Near the bottom of each flank, a truck's front cover needs something to hold it sideways on an upright pin. The cover is 2 mm aluminium sheet, 5052, painted, and weighs about 4 kg; its weight is carried higher up and must not rest here. The pin is 8 mm across and stands 12 mm out of a steel ledge. Its axis is 17 mm from the flank's inner face and 17 mm ahead of the cover's rear edge. The cover is lowered onto the pins from above and has to find its place although sheet and chassis vary by a few tenths of a millimetre. A hard stop can put 40 N on one pin. One is needed on each side, 300 a year.

A flat tab with a hole is enough. It has to be welded to the flank, so it is the same alloy, 5052, laser-cut from 3 mm sheet: thicker than the cover, so its edge stands up to the weld.

The hole is 9 mm for the 8 mm pin. That half millimetre all round absorbs the variation and still stops the cover from rattling far. The tab sits 2 mm above the ledge, so no weight comes on it, and the pin reaches 7 mm beyond it.

It is 31 mm wide: 17 to the flank and 14 on the far side of the pin, which leaves 9.5 mm of metal beside the hole. Along the flank it is 42 mm long, for a good length of weld. It runs 30 mm forward of the pin and only 12 back, so it ends 5 mm short of the cover's rear edge. The two free corners are R5. Turned over, it fits the other side.

CAD program (build123d, mm):

```python
"""Cover eye."""

from build123d import *

HALF_W = 296
COVER_T = 2
LUG_T = 3
COVER_PIN_AT = (277, 146)
COVER_PIN_D = 8
CLEAR = {3: 3.4, 4: 4.5, 5: 5.5, 6: 6.6, 8: 9, 10: 11}  # ISO 273
CUT = Mode.SUBTRACT


def holes(d, *places):
    with Locations(*places):
        Circle(d / 2, mode=CUT)


def shape(*points):
    """A closed outline; a third number rounds that corner."""
    with BuildSketch() as sketch:
        with BuildLine():
            Polyline(*[p[:2] for p in points], close=True)
        make_face()
        for x, y, r in (p for p in points if len(p) > 2):
            fillet(sketch.vertices().sort_by_distance((x, y, 0))[0], r)
    face = sketch.sketch.face()
    return face if face.normal_at().Z > 0 else -face


def cover_tab(*screw):
    """A tab inside the cover's flank, about the axis of the pin that holds it sideways; +x is toward the flank, +y toward the cover's rear edge."""
    reach = HALF_W - COVER_T - COVER_PIN_AT[0]
    with BuildPart() as p:
        with BuildSketch():
            add(shape((-14, -30, 5), (reach, -30), (reach, 12), (-14, 12, 5)))
            holes(CLEAR[COVER_PIN_D], (0, 0))
            for y in screw:
                holes(CLEAR[6], (0, y - COVER_PIN_AT[1]))
        extrude(amount=LUG_T)
    return p.part


result = cover_tab()
```
